The lid of a gel light turns on two of these, 4,000 a year, each gripped by a spring curl that holds the lid at any angle. Along the hinge axis, with x = 0 just outside the curl and positive toward the lid's side, the curl lies from x = -0.1 to -7.1; its free bore is 4.31 mm and it is meant to be spread by 0.09 mm. The groove round it ends at x = -13.9. On the other side the lid offers a flat seat level with the axis, 7.1 mm wide, 2 mm deep, from x = 2 to 18, with M3 threads at x = 5 and 13.5. The shaft turns through 95° against nominally up to 370 N mm of friction, greased, and must take 470 N across the middle of the curl when the lid is forced.

A journal that rubs under spring pressure has to be hard, and its size sets the friction. The shaft is therefore turned from stainless steel 420, milled, hardened, and ground on the journal to 4.4 mm, which is 0.09 mm over the curl's bore.

The journal is 11.5 mm long with a 0.5 mm chamfer that leads it into the curl. A collar, 7 mm across and 1.5 mm thick, stops it at the right depth. The forced load acts 3.6 mm from the collar: 470 x 3.6 / 8.4 = 200 MPa. At the tongue's first hole it is about 340 MPa, still far below the yield of the hardened steel.

Beyond the collar the bar is milled to a tongue 15 mm long and 2 mm thick. Its upper face lies on the axis, flat against the lid's seat, and its underside comes level with the lid's. Two 3.4 mm holes take the screws and keep it from turning in the lid.

The model, in CadQuery:

```python
"""Hinge shaft. Along x: the journal at -x, the collar from x = 0, then the flat tongue under the axis."""

import cadquery as cq

SHAFT_D = 4.4
JOURNAL_L = 11.5
SHAFT_TIP = 0.5
COLLAR_D, COLLAR_L, TONGUE_L, TONGUE_T, TONGUE_HOLES = 7, 1.5, 15, 2, (5, 13.5)
CLEAR = 3.4

journal = (
    cq.Workplane("YZ")
    .circle(SHAFT_D / 2)
    .extrude(-JOURNAL_L)
    .faces("<X")
    .edges()
    .chamfer(SHAFT_TIP)
)
collar = cq.Workplane("YZ").circle(COLLAR_D / 2).extrude(COLLAR_L + TONGUE_L)
around_tongue = (
    cq.Workplane("YZ")
    .workplane(offset=COLLAR_L)
    .circle(COLLAR_D)
    .moveTo(0, -TONGUE_T / 2)
    .rect(COLLAR_D + 1, TONGUE_T)
    .extrude(TONGUE_L)
)

shaft = (
    journal.union(collar)
    .cut(around_tongue)
    .copyWorkplane(cq.Workplane("XY"))
    .pushPoints([(x, 0) for x in TONGUE_HOLES])
    .hole(CLEAR)
)

result = shaft
```
